Please draw the hollow gear that turns a welding robot's tool flange. A torch cable passes through it and needs 40 mm. Datum z = 0 is the top of the flange bearing's inner ring (60 mm bore), which the gear must clamp; z runs up.

The flange's 59.95 mm spigot rises through that ring to z = 7.7 and has six M3 threads on 52 mm. The pinion has 14 teeth, module 1, 20°, profile shift +0.3, at 49 mm centres, from z = 12.5 to 27; the ratio is 6:1. A lip seal for a 62 mm shaft sits at z = 31 to 38.

An anti-backlash gear, 3.4 mm thick with a 63 mm bore, rides on this one from z = 23, under a 63 x 2 circlip. Three springs, 4 mm across, 12.7 mm long when free and 10 mm when fitted, lie half in each gear at radius 35.8 mm.

Peak 33 N m, 124 rpm, greased. The housing is 90 mm across, and 71 mm below z = 12. 300 a year.

Six times 14 is 84 teeth. The centres equal half the sum of the teeth, so the profile shift is −0.3 and the tip diameter 85.4 mm, inside the housing's 90 mm. The teeth start at z = 13, 1 mm above the 71 mm bore; the hub below them is 65 mm across and clears that bore by 3 mm all round.

At the peak the teeth carry 33 / 0.042 = 786 N. On a 10 mm face that is 786 / (10 × 1 × 0.42) = 187 MPa at the root. Quenched and tempered 42CrMo4 with induction hardened teeth takes that and the wear. The blank is turned from tube, then drilled, pocketed and hobbed.

The recess over the flange's spigot is 7.8 mm deep, 0.1 more than the spigot is high. The six M3 screws therefore pull the gear onto the bearing ring and not onto the spigot. Their heads lie in counterbores from above.

Going up, the outside steps down from the teeth to a ground 62.95 mm land for the split gear, with the circlip groove, then to 62 mm for the seal. The gear enters the seal from below, against the lip, which measures about 60.5 mm when free. A 0.3 mm chamfer would start at 61.4 mm, 0.9 mm wider than the lip, and could fold or cut it. The top edge is therefore a polished cone, 2 mm long at 30° to the axis, down to 59.7 mm. It leaves a wall of 0.8 mm outside the screws' counterbores, which reach out to 58 mm. Three pockets 2.05 mm deep hold half of each spring. The bore is 44 mm.

The part in CadQuery (millimetres):

```python
"""J6 gear. Levels count from the wrist's centre, with z up: the brief's z = 0 is -108 here."""

from math import acos, cos, degrees, pi, radians, sin, tan
import cadquery as cq

CLEARANCE = {3: 3.4, 4: 4.5, 5: 5.5, 6: 6.6, 8: 9, 10: 11, 12: 13.5}
COUNTERBORE = {3: 6, 4: 8, 5: 10, 6: 11, 8: 15, 10: 18, 12: 20}


def polar(r, angle, at=(0, 0)):
    return (at[0] + r * cos(radians(angle)), at[1] + r * sin(radians(angle)))


def ring(pcd, count, start=0, at=(0, 0)):
    return [polar(pcd / 2, start + 360 * k / count, at) for k in range(count)]


GEAR_MODULE = 1
SPUR_TEETH = (14, 84)
SPUR_SHIFT = 0.3
BACKLASH = 0.04
J6_BEARING = (-116, -108)
J6_NIP = 0.1  # the recess is this much deeper than the flange's spigot is high, so that the gear clamps the bearing's inner ring
SCREW_M, SCREW_SPOTS, SCREW_FACE, SCREW_HEAD = 3, ring(52, 6), -100.3, -81
J6_SEAL_BACK = -70
GEAR_TIP = GEAR_MODULE * (SPUR_TEETH[1] + 2 - 2 * SPUR_SHIFT)
GEAR_FACE = (-95, -85)
WRIST_BORE, GEAR_TOP = 44, J6_SEAL_BACK - 1
SPLIT_LAND = 62.95
GEAR_GROOVE = (59.9, -81.55, -79.4)  # DIN 471, 63 x 2
SEAL_CONE = [(31, GEAR_TOP - 2), (31 - 2 * tan(radians(30)), GEAR_TOP)]  # polished; it enters the seal's free lip, about 60.5 across, and spreads it
SPRING_OUTER, SPRING_FREE, SPRING_FITTED = 4, 12.7, 10
GEAR_SPRING_R, GEAR_SPRING_ANGLES = 35.8, (60, 180, 300)

LEAD = 0.3
BOTTOM = J6_BEARING[1]
RECESS = SCREW_FACE + J6_NIP

# Half section (radius, level)
OUTSIDE = [
    (65 / 2 - LEAD, BOTTOM),
    (65 / 2, BOTTOM + LEAD),
    (65 / 2, GEAR_FACE[0]),
    (GEAR_TIP / 2 - LEAD, GEAR_FACE[0]),
    (GEAR_TIP / 2, GEAR_FACE[0] + LEAD),
    (GEAR_TIP / 2, GEAR_FACE[1] - LEAD),
    (GEAR_TIP / 2 - LEAD, GEAR_FACE[1]),
    (SPLIT_LAND / 2, GEAR_FACE[1]),
    (SPLIT_LAND / 2, GEAR_GROOVE[1]),
    (GEAR_GROOVE[0] / 2, GEAR_GROOVE[1]),
    (GEAR_GROOVE[0] / 2, GEAR_GROOVE[2]),
    (SPLIT_LAND / 2, GEAR_GROOVE[2]),
    (SPLIT_LAND / 2, -78),
    (31, -77.3),
    *SEAL_CONE,
]
INSIDE = [
    (WRIST_BORE / 2 + LEAD, GEAR_TOP),
    (WRIST_BORE / 2, GEAR_TOP - LEAD),
    (WRIST_BORE / 2, RECESS + LEAD),
    (WRIST_BORE / 2 + LEAD, RECESS),
    (60 / 2, RECESS),
    (60 / 2, BOTTOM + LEAD),
    (60 / 2 + LEAD, BOTTOM),
]


def tooth_gap(teeth, shift, face, play=BACKLASH):
    """One gap of a 20 degree involute gear, centred on +x."""
    pitch = GEAR_MODULE * teeth / 2
    base, root, tip = pitch * cos(radians(20)), pitch + GEAR_MODULE * (shift - 1.25), pitch + GEAR_MODULE * (shift + 1.1)

    def half(r):
        pressure = acos(min(base / r, 1))
        return degrees((pi / 2 - 2 * shift * tan(radians(20)) + play / GEAR_MODULE) / teeth + tan(pressure) - pressure - tan(radians(20)) + radians(20))

    start = max(base, root + 0.2)
    middle = (start + tip) / 2
    return (
        cq.Workplane("XY", origin=(0, 0, face[0]))
        .moveTo(*polar(root, half(start)))
        .lineTo(*polar(start, half(start)))
        .threePointArc(polar(middle, half(middle)), polar(tip, half(tip)))
        .lineTo(tip + 1, 0)
        .lineTo(*polar(tip, -half(tip)))
        .threePointArc(polar(middle, -half(middle)), polar(start, -half(start)))
        .lineTo(*polar(root, -half(start)))
        .close()
        .extrude(face[1] - face[0])
    )


def cut_teeth(body, teeth, shift, face):
    gap = tooth_gap(teeth, shift, face).val()
    gaps = [gap.rotate(cq.Vector(0, 0, 0), cq.Vector(0, 0, 1), 360 * k / teeth) for k in range(teeth)]
    return body.cut(cq.Compound.makeCompound(gaps))


def spring_pocket():
    """Pocket of the spring's free length in the gear; it bears on one end of its spring."""
    a, b = -SPRING_FITTED / 2, SPRING_FREE - SPRING_FITTED / 2
    depth = SPRING_OUTER / 2 + 0.05
    return (
        cq.Workplane("XY", origin=(0, 0, GEAR_FACE[1] - depth))
        .center(GEAR_SPRING_R, (a + b) / 2)
        .rect(2 * 3.1, b - a)
        .extrude(depth + 0.5)
        .edges("|Z")
        .fillet(1.1)
    )


part = cq.Workplane("XZ").polyline(OUTSIDE + INSIDE).close().revolve(360, (0, 0, 0), (0, 1, 0))
part = cut_teeth(part, SPUR_TEETH[1], -SPUR_SHIFT, GEAR_FACE)

part = (
    part.faces(">Z")
    .workplane(origin=(0, 0, GEAR_TOP))
    .pushPoints(SCREW_SPOTS)
    .cboreHole(CLEARANCE[SCREW_M], COUNTERBORE[SCREW_M], GEAR_TOP - SCREW_HEAD)
)

for angle in GEAR_SPRING_ANGLES:
    part = part.cut(spring_pocket().rotate((0, 0, 0), (0, 0, 1), angle))

result = part
```
